Job: close the belt drive on the right side of a welding robot's forearm against spatter and dust.

The cover sits on a flat rim, 10 mm wide, with a 2 mm rubber gasket. From the reducer's axis, with forward and up positive, the rim's outer edge runs round these arcs: radius 57 about the axis itself; 200 about (−220, −120); 26 about (−364, 52); 30 about (−360, 10); and a hollow of 400 about (−240, −418). Tangents join them.

The reducer's shaft end stands 13 mm above the rim. So do the pulleys, nearly: they are up to 34 mm across, one on the axis and one at (−268, 36).

The forearm gets knocked against workpieces. Fitters open it to change the belt, so it must come off from outside. Weight out here counts. 4,000 a year.

A shell 447 mm long with a curved outline, wanted 4,000 times a year, suits die casting. A380 fills the 2.5 mm wall, which keeps the weight down and still takes knocks. The sides have 4° of draft.

The flat crown stands 17 mm above the rim, so its inside is at 14.5 mm and clears the shaft end by 1.5. Behind the motor's pulley nothing needs that height, and the crown slopes away toward the rim. Outer edges are rounded, so that the forearm slides off what it touches. Only round the back end does the slope cut in below the rounding, and the model has a sharp edge there: the die must round it by 2 mm.

Twelve M4 screws follow the middle of the rim, about 80 mm apart, to press the gasket evenly. Each has a boss inside and a recess outside for its head. The recesses run out through the edge, so that dirt can't collect in them. At the back end, where the crown has sloped away, they are only 2 to 3 mm deep: cap heads, 4 mm high, would stand out by up to about 1.5 mm there and catch on workpieces. So all twelve have button heads (ISO 7380-1), 2.2 mm high in the middle and rounded off toward the edge, which stay below the surface. They take a 2.5 mm key. Only the screw holes are drilled.

CAD program (FreeCAD, mm):

```python
"""Right cheek cover. x is forward and z up; the reducer's axis is at x = 640, z = 0, the rim lies on y = -70, and the outside looks toward -y."""

import math
import FreeCAD as App
import Part
from FreeCAD import Vector

UPPER_ARM_L = 640
AXIS_5 = (UPPER_ARM_L, 0)  # the reducer's axis, (x, z)
DRAFT = 2
CLEARANCE = 4.5  # for M4


def polar(r, angle, centre):
    return centre[0] + r * math.cos(math.radians(angle)), centre[1] + r * math.sin(math.radians(angle))


def arcs(circles):
    """Start, middle and end of each arc of the outline that runs anticlockwise round circles (x, z, radius); a negative radius is a hollow."""
    normals = [math.degrees(math.atan2(b[1] - a[1], b[0] - a[0]) - math.acos((a[2] - b[2]) / math.dist(a[:2], b[:2])))
               for a, b in zip(circles, circles[1:] + circles[:1])]
    out = []
    for k, (u, v, r) in enumerate(circles):
        sweep = (normals[k] - normals[k - 1]) % 360 - (360 if r < 0 else 0)
        out.append([polar(r, normals[k - 1] + sweep * t, (u, v)) for t in (0, 0.5, 1)])
    return out


def grown(circles, by):
    return [(u, v, r + by) for u, v, r in circles]


def outline(level, circles):
    """The wire of such an outline, at y = level."""
    bends = [[Vector(x, level, z) for x, z in arc] for arc in arcs(circles)]
    edges = []
    for a, b in zip(bends, bends[1:] + bends[:1]):
        edges += [Part.Arc(*a).toShape(), Part.makeLine(a[2], b[0])]
    return Part.Wire(edges)


def pad(start, end, circles, edge, angle=DRAFT):
    """An outline drawn out from y = start to y = end with draft, and its far edge rounded."""
    narrowed = grown(circles, -abs(end - start) * math.tan(math.radians(angle)))
    boss = Part.makeLoft([outline(start, circles), outline(end, narrowed)], True, True)
    return boss.makeFillet(edge, [e for e in boss.Edges if abs(e.CenterOfMass.y - end) < 1e-3])


def point_along(edges, distance):
    """The point at a distance along a chain of edges."""
    for e in edges:
        if distance <= e.Length:
            return e.valueAt(e.getParameterByLength(distance))
        distance -= e.Length


CHEEK_RIM = 70
GASKET_T = 2
COVER_TOP = 87
COVER_RIM = CHEEK_RIM + 0.85 * GASKET_T

CHEEK_OUTLINE = [(*AXIS_5, 57), (420, -120, 200), (276, 52, 26), (280, 10, 30), (400, -418, -400)]
RIM_W, COVER_WALL, COVER_EDGE, COVER_SCREWS = 10, 2.5, 9, 12
COVER_CROWN, COVER_BEVEL = [(350, 34, 50), (*AXIS_5, 90)], 85  # the cover falls away toward the back from its flat crown
COVER_LINE = outline(0, grown(CHEEK_OUTLINE, -RIM_W / 2)).Edges
COVER_LINE = COVER_LINE[1:] + COVER_LINE[:1]  # from the upper end of the front arc
COVER_PITCH = sum(e.Length for e in COVER_LINE) / COVER_SCREWS
COVER_SPOTS = [(round(p.x, 1), round(p.z, 1)) for p in (point_along(COVER_LINE, (k + 0.4) * COVER_PITCH) for k in range(COVER_SCREWS))]
COVER_GRIP = 5  # button heads: cap heads would stand out at the back


def cheek_cover_body(wall=0):
    body = pad(-COVER_RIM, -(COVER_TOP - wall), grown(CHEEK_OUTLINE, -wall), COVER_EDGE - wall, 4)
    crown = Part.makeLoft([outline(-(CHEEK_RIM - wall), grown(COVER_CROWN, COVER_BEVEL)),
                           outline(-(COVER_TOP + 0.5 - wall), COVER_CROWN)], True, True)
    return body.common(crown)


def cheek_cover_recesses(r=4.8):
    """The cast recesses for the heads of the cover's screws, down from the top and open toward the rim."""
    rim = outline(0, CHEEK_OUTLINE)
    recesses = []
    for x, z in COVER_SPOTS:
        p = rim.distToShape(Part.Vertex(x, 0, z))[1][0][0]
        recesses.append(pad(-COVER_TOP - 1, -CHEEK_RIM - COVER_GRIP, [(x, z, r), (p.x, p.z, r + 1)], 0.8))
    return recesses


def cheek_cover_room():
    height = COVER_TOP - CHEEK_RIM
    bosses = [Part.makeCone(8.3, 8.3 - height * math.tan(math.radians(3)), height, Vector(x, -COVER_TOP, z), Vector(0, 1, 0))
              for x, z in COVER_SPOTS]
    return cheek_cover_body(COVER_WALL).cut(bosses)


holes = [Part.makeCylinder(CLEARANCE / 2, COVER_GRIP, Vector(x, -CHEEK_RIM - COVER_GRIP, z), Vector(0, 1, 0))
         for x, z in COVER_SPOTS]

cover = cheek_cover_body()
cover = cover.cut(cheek_cover_room())
cover = cover.cut(cheek_cover_recesses())
cover = cover.cut(holes)

result = cover.removeSplitter()
Part.show(result)
```
